The footplate of an ankle rehabilitation robot turns about a ball on top of this upright. Heights run from the floor of a 20 mm seat in the hub below: the hub's mouth is at 45 mm, a 5 mm cross pin in the hub at 3 mm and the ball's centre at 212 mm. The ball's stud has an M16 x 1 thread that ends at 170.5 mm in a fork, which needs a 5 mm cross pin at 173.5 mm, parallel to the lower one. A nut on the stud, with its underside at 185 mm, clamps a 30 mm long sleeve of 20 mm bore and 22 mm outside. The upper pin goes in through a 5.5 mm cross hole in the sleeve. The ball takes up to 1.5 kN sideways and 1,000 N downward. The pins must fix the stud's angle to the hub, and a spanner must hold the part while the nut is tightened. Three a year.

This is a cantilever: 1,500 N × 167 mm from the ball to the hub's mouth is 251 N m. On a plain 20 mm shank that makes 319 MPa, so I use 42CrMo4, quenched and tempered, with no step at the mouth. The shank is ground for a press fit.

The stud's thread weakens the section, so it belongs high up, where the moment is small. At the bottom of the full thread, 43.5 mm below the ball, the wall sees about 145 MPa.

The clamped sleeve needs a seat at 155 mm. I make it a hexagon of 22 mm across flats, 7 mm high, which also takes the spanner. The top ends at 184.5 mm, 0.5 mm under the nut, so the nut grips the sleeve.

A 5.1 mm fork in the lower end drops over the hub's pin. It and the upper pin's hole are cut in one holding, which keeps them parallel. The piece starts as hexagon bar.

The part in OpenSCAD (millimetres):

```openscad
// Strut.

$fn = 96;
eps = 0.01;

GROUND_PRESS = 0.025;
DOWEL_PLAY = 0.1;  // where a dowel only clocks a piece
WIDE_SLIP = 0.1;  // play of the head in the sleeve's bore
EDGE = 0.5;  // chamfer of edges and lead-ins
FOOT_H = 10;
BASE_T = 15;  // thickness of the base plate under the hub
BASE_TOP = FOOT_H + BASE_T;
SLEEVE_L = 30;
STRUT_D = 20;
STRUT_NUT_AT = 20;
STRUT_NUT_H = 7;
STRUT_NUT_FLATS = 22;
STRUT_HUB_H = 97;
STRUT_GRIP = 45;
STRUT_CHAMFER = 1;
STRUT_BLEND = 0.8;
STRUT_THREAD = 16;
STRUT_PITCH = 1;
STRUT_THREAD_L = 16;
STRUT_HEAD_GAP = 0.5;
CROSS_PIN_D = 5;
CROSS_HOLE_D = 4.98;
CROSS_PIN_AT = 3;
FORK_DEPTH = 6.5;
FORK_W = CROSS_PIN_D + DOWEL_PLAY;
PIVOT_Z = 289;
PIVOT_STUD_L = 41.5;

STRUT_AT = BASE_TOP + STRUT_HUB_H - STRUT_GRIP;
STRUT_L = PIVOT_Z - STRUT_NUT_AT - STRUT_NUT_H - STRUT_HEAD_GAP - STRUT_AT;
STRUT_SLEEVE_AT = STRUT_L + STRUT_HEAD_GAP - SLEEVE_L;
STRUT_HEX_AT = STRUT_SLEEVE_AT - STRUT_NUT_H;
STUD_PIN_AT = PIVOT_Z - PIVOT_STUD_L + CROSS_PIN_AT - STRUT_AT;

shaft_r = (STRUT_D + GROUND_PRESS) / 2;
head_r = (STRUT_D - WIDE_SLIP) / 2;
nut_r = STRUT_NUT_FLATS / 2;
nut_rise = 0.058 * STRUT_NUT_FLATS;

// Half section as [radius, z]
STRUT = [
    [0, 0],
    [shaft_r - STRUT_CHAMFER, 0],
    [shaft_r, STRUT_CHAMFER],
    [shaft_r, STRUT_HEX_AT - STRUT_BLEND],
    [shaft_r + STRUT_BLEND, STRUT_HEX_AT],
    [nut_r, STRUT_HEX_AT],
    [1.2 * nut_r, STRUT_HEX_AT + nut_rise],
    [1.2 * nut_r, STRUT_SLEEVE_AT - nut_rise],
    [nut_r, STRUT_SLEEVE_AT],
    [head_r, STRUT_SLEEVE_AT],
    [head_r, STRUT_L - EDGE],
    [head_r - EDGE, STRUT_L],
    [0, STRUT_L]
];

// With flats that face along x.
module hexagon(flats) {
    rotate(30) circle(r = flats / 2 / cos(30), $fn = 6);
}

// Six flats on a shaft.
module hex_flats(flats, z0, z1) {
    translate([0, 0, z0 - eps])
        linear_extrude(z1 - z0 + 2 * eps)
            difference() {
                circle(r = flats);
                hexagon(flats);
            }
}

// An open slot along y in the end of a shaft, for a cross pin.
module fork(z) {
    translate([0, 0, z])
        rotate([90, 0, 0])
            linear_extrude(2 * STRUT_D, center = true)
                hull()
                    for (side = [-1, 1])
                        translate([0, side * (FORK_DEPTH - FORK_W / 2)])
                            circle(d = FORK_W);
}

// A blind thread has room below it.
module tapped_hole(d, depth, pitch) {
    translate([0, 0, -depth])
        cylinder(d = d, h = depth + eps);
    translate([0, 0, -depth - 2.5 * pitch])
        cylinder(d = d - pitch, h = depth + 2.5 * pitch);
}

difference() {
    rotate_extrude() polygon(STRUT);

    hex_flats(STRUT_NUT_FLATS, STRUT_HEX_AT, STRUT_SLEEVE_AT);
    fork(0);

    translate([0, 0, STRUT_L])
        tapped_hole(STRUT_THREAD, STRUT_THREAD_L, STRUT_PITCH);

    translate([0, 0, STUD_PIN_AT])
        rotate([90, 0, 0])
            cylinder(d = CROSS_HOLE_D, h = STRUT_D, center = true);
}
```
